The front of a drone's jet engine must be held up and sideways, yet be free to creep forward about 1 mm for every 110 K that the engine warms. Midway between two M8 bolt holes in a frame, 150 mm apart, is the datum; the engine's lug, 50 mm wide and tapped M12, has its hole 138 mm above it and its lower edge 20 mm below that hole, and the lug's rear face stands 4 mm ahead of the frame's front face. The frame's web there is a strip of 3 mm aluminium, 85 mm high, that runs free for 190 mm beyond each bolt hole. In between, a firewall 46 mm above the datum has a slot 8 mm by 160 mm. The front's share of the engine is about 143 kg, at 2 g downward or 1.33 g to the side, close to hot casings; seven a year.

A rod with two joints would let the engine creep, but it couldn't hold it sideways. A flat three-cornered leaf does both: it is stiff in its own plane and bends out of it. It fills the 4 mm between frame and lug, so nothing is packed or offset.

To the side, 143 × 1.33 × 9.81 = 1.9 kN acts 138 mm above the bolts. Over their 150 mm spacing that makes 1.7 kN up on one and down on the other, and 2 g adds 1.4 kN to each: easy for M8.

Stainless 304 stands the heat, and the outline is simply laser-cut, with 22 mm round each hole's centre. The holes are 9 mm and 12.5 mm. At the firewall the leaf is about 150 mm wide and passes the slot.

The weak point is bending. In a strip of even width each millimetre of creep would cost about 3 × 193,000 × 4 / 138² = 120 MPa. But the leaf narrows from nearly 200 mm at its foot to 50 mm at the lug, which makes that about 210 MPa at the narrow end, and about 250 MPa where the lug's face shortens the free length to 118 mm. 304 yields at about 205 MPa, so with its foot held stiffly the leaf would stand only 0.8 mm of creep, or some 90 K, and a jet engine's casings warm by more than that. But the frame's web is softer than the leaf and gives first. For each millimetre its two free lengths push back with at most 2 × 12 × 70,000 × (85 × 3³ / 12) / 190³ = 47 N, and bend to 3 × 70,000 × 3 / 190² = 17 MPa themselves. At the lug that costs the leaf 47 × 138 × 6 / (50 × 4²) = 49 MPa, so 304 allows about 4 mm.

The slot doesn't. The leaf's foot moves forward with the web, and the slot leaves it only 2 mm in front, so beyond some 220 K the leaf can press on the firewall, and the casings can warm by more than that too. So the firewall's designer is asked to cut the slot 3 mm further forward, to 11 mm, before the leaf is fitted. That leaves 5 mm in front, more than the 4 mm, or some 440 K, that 304 allows, and up to those 440 K the leaf keeps its shape. A hot run must show how far it moves.

The model, in build123d:

```python
"""Engine link."""

from functools import cache
from build123d import *

LINK, LINK_FOOT, LINK_EYE, LINK_MARGIN = (50, 4), (75, 462), 600, 22  # width of the engine's lug, thickness; x and y of the bolts in the frame; y of the one in the engine


def both_sides(spots):
    return [(side * y, z) for y, z in spots for side in (1, -1)]


@cache
def make_engine_link():
    """A three-cornered leaf that holds the engine's front up and sideways, and lets it grow with the heat. Soft fireproof sealant closes its slot in the firewall. x runs across, y up and z forward from the frame's front face; the datum midway between the frame's bolt holes is at x = 0, y = 462."""
    corners = [*both_sides([LINK_FOOT]), (0, LINK_EYE)]
    with BuildPart() as part:
        with BuildSketch():
            Polygon(*reversed(corners), align=None)
            offset(amount=LINK_MARGIN)
            for corner, diameter in zip(corners, (9, 9, 12.5)):
                with Locations(corner):
                    Circle(diameter / 2, mode=Mode.SUBTRACT)
        extrude(amount=LINK[1])
    return part.part


result = make_engine_link()
```
